Work and fixtures are bolted to this 300 mm round top of an indexing table, which carries 30 kg in the middle and must take 300 N on its rim. Existing fixtures need M6 threads on circles of 120, 170, 220 and 270 mm, 24 on each, plus six on 72 mm. Underneath is a spindle flange, 80 mm across, with a 55 mm register standing 2.5 mm high and three M6 threads on a 66 mm circle. The top is removed from above with a hand key, and nothing may stand proud of it. It may weigh 3 kg and works in marking dust. Make 2,000 a year.

The mass limit picks the metal. At 12 mm a steel disc would weigh 6.7 kg; 6061-T6 comes to 2.3 kg before drilling. It is also strong enough: 300 N acting 110 mm outside the flange bends an 80 mm wide section to 6 × 33,000/(80 × 12²) = 17 MPa.

A disc is plasma-cut from half-inch plate and faced while it is still whole, so it can be held by vacuum. Then it is screwed down, drilled, tapped and anodised.

All 102 fixture threads go right through, so chips and dust fall out of the outer 96; the spindle flange closes the inner six from below. Each is opened to 6.6 mm for the last 1.1 mm below, where the tap runs out, and still has about 10 mm of thread. A 3 mm deep register below centres the top, and three 6 mm counterbores sink the screw heads flush. A 50 mm recess, 4 mm deep, marks the centre.

CAD program (CadQuery, mm):

```python
"""Platter."""

import math
import cadquery as cq

CLEAR = {5: 5.5, 6: 6.6, 8: 9}
MOUTH = 0.3  # chamfer on a tapped hole
LEAD = 0.5  # lead-in on seats and shaft ends
PLATTER_D, PLATTER_T, PLATTER_EDGE = 300, 12, 0.8
RINGS, RING_HOLES, HOLE_MOUTH = (120, 170, 220, 270), 24, 0.6  # M6 fixture holes
INNER_PCD, INNER_HOLES = 72, 6
RUN_OUT = 1.1  # each is counterbored from below, where the tap runs out
RECESS_D, RECESS_DEEP = 50, 4
FIX_PCD, FIX_SINK_D, FIX_SINK = 66, 11, 6  # three M6, as on an 80 mm lathe chuck
REGISTER_D, REGISTER_DEEP = 55, 3


def polar(r, degrees):
    return r * math.cos(math.radians(degrees)), r * math.sin(math.radians(degrees))


def circle_of(d, count, start=0):
    return [polar(d / 2, start + 360 * k / count) for k in range(count)]


FIX_HOLES = circle_of(FIX_PCD, 3, 90)
FIXTURE_HOLES, CENTRE_HOLES = [at for d in RINGS for at in circle_of(d, RING_HOLES)], circle_of(INNER_PCD, INNER_HOLES)

# half section (radius, z), with the register below and the recess on top
profile = [
    (0, REGISTER_DEEP),
    (REGISTER_D / 2, REGISTER_DEEP),
    (REGISTER_D / 2, LEAD),
    (REGISTER_D / 2 + LEAD, 0),
    (PLATTER_D / 2 - PLATTER_EDGE, 0),
    (PLATTER_D / 2, PLATTER_EDGE),
    (PLATTER_D / 2, PLATTER_T - PLATTER_EDGE),
    (PLATTER_D / 2 - PLATTER_EDGE, PLATTER_T),
    (RECESS_D / 2 + MOUTH, PLATTER_T),
    (RECESS_D / 2, PLATTER_T - MOUTH),
    (RECESS_D / 2, PLATTER_T - RECESS_DEEP),
    (0, PLATTER_T - RECESS_DEEP),
]

run_outs = (
    cq.Workplane("XY")
    .pushPoints(FIXTURE_HOLES + CENTRE_HOLES)
    .circle(CLEAR[6] / 2)
    .extrude(RUN_OUT)
)

platter = (
    cq.Workplane("XZ")
    .polyline(profile)
    .close()
    .revolve(360, (0, 0), (0, 1))
    .faces(">Z")
    .workplane(origin=(0, 0, PLATTER_T))
    .pushPoints(FIX_HOLES)
    .cboreHole(CLEAR[6], FIX_SINK_D, FIX_SINK)
    .pushPoints(FIXTURE_HOLES)
    .cskHole(6, 6 + 2 * HOLE_MOUTH, 90)
    .pushPoints(CENTRE_HOLES)
    .cskHole(6, 6 + 2 * MOUTH, 90)
    .cut(run_outs)
)

result = platter
```
